Design the cylindrical wall of a cement grout mixer that rides on an underground rig. It stands upright between a flat bottom disc and a flat shoulder ring, both 610 mm in diameter, whose facing sides are 785 mm apart. A paddle on the same axis sweeps a 430 mm circle at up to 100 rpm, with 1,000 Nm behind it. The mixer must hold at least 180 litres of grout at about 1,900 kg/m³, and both joints must be tight. Cement scours the inside, and the drum is hosed out after each shift. We build 20 a year.

The discs and the paddle leave the diameter to choose. I take 590 mm outside, which leaves a 10 mm ledge on each disc for an outside fillet weld. With a 6 mm wall the bore is 578 mm, so the drum holds 206 litres and clears the paddle by 74 mm.

Pressure doesn't set the wall. A full drum gives 15 kPa at the bottom, and 0.015 x 289 / 6 is under 1 MPa of hoop stress. The paddle's torque adds less. The 6 mm is there for scouring, for knocks, and to stay round while both ends are welded.

The blank is a plain rectangle of S235, laser-cut, rolled and closed with one seam. It has no holes, because the outlet goes through the bottom and the filling through the top.

The part in build123d (millimetres):

```python
"""Mixer drum."""

import math
from build123d import *

CUT = Mode.SUBTRACT


def turn_at(a, b, c):
    """The signed angle by which the way a-b-c turns at b."""
    return (math.atan2(c[1] - b[1], c[0] - b[0]) - math.atan2(b[1] - a[1], b[0] - a[0]) + math.pi) % (2 * math.pi) - math.pi


def rounded_way(corners, closed):
    """Lines and arcs through corners [(vector, radius)]."""
    arcs = []
    for k, (p, r) in enumerate(corners):
        if not r:
            arcs.append((p, p, p))
            continue
        back, ahead = (corners[k - 1][0] - p).normalized(), (corners[(k + 1) % len(corners)][0] - p).normalized()
        half = math.radians(back.get_angle(ahead)) / 2
        arcs.append((p + back * (r / math.tan(half)), p + (back + ahead).normalized() * (r / math.sin(half) - r), p + ahead * (r / math.tan(half))))
    with BuildLine() as line:
        for k, (start, middle, end) in enumerate(arcs):
            if (k or closed) and (start - arcs[k - 1][2]).length > 1e-4:
                Line(arcs[k - 1][2], start)
            if corners[k][1]:
                ThreePointArc(start, middle, end)
    return line.wire()


def face_of(outline):
    clockwise = sum(turn_at(outline[k - 2], outline[k - 1], p) for k, p in enumerate(outline)) < 0
    return Face(rounded_way([(Vector(p[0], p[1]), p[2] if len(p) > 2 else 0) for p in outline[:: -1 if clockwise else 1]], True))


def plate(outline, t, holes=None, windows=()):
    """A cut plate. outline: corners, or a disc's diameter; holes: {diameter: centres}; windows: outlines."""
    with BuildPart() as part:
        with BuildSketch():
            if isinstance(outline, list):
                add(face_of(outline))
            else:
                Circle(outline / 2)
            for d, centres in (holes or {}).items():
                with Locations(*centres):
                    Circle(d / 2, mode=CUT)
            if windows:
                add([face_of(window) for window in windows], mode=CUT)
        extrude(amount=t)
    return part.part


MIXER_D = 590
MIXER_Z = (690, 1475, 1900)
d = MIXER_D
wall = 6
length = MIXER_Z[1] - MIXER_Z[0]

result = plate(d, length, {d - 2 * wall: [(0, 0)]})
```
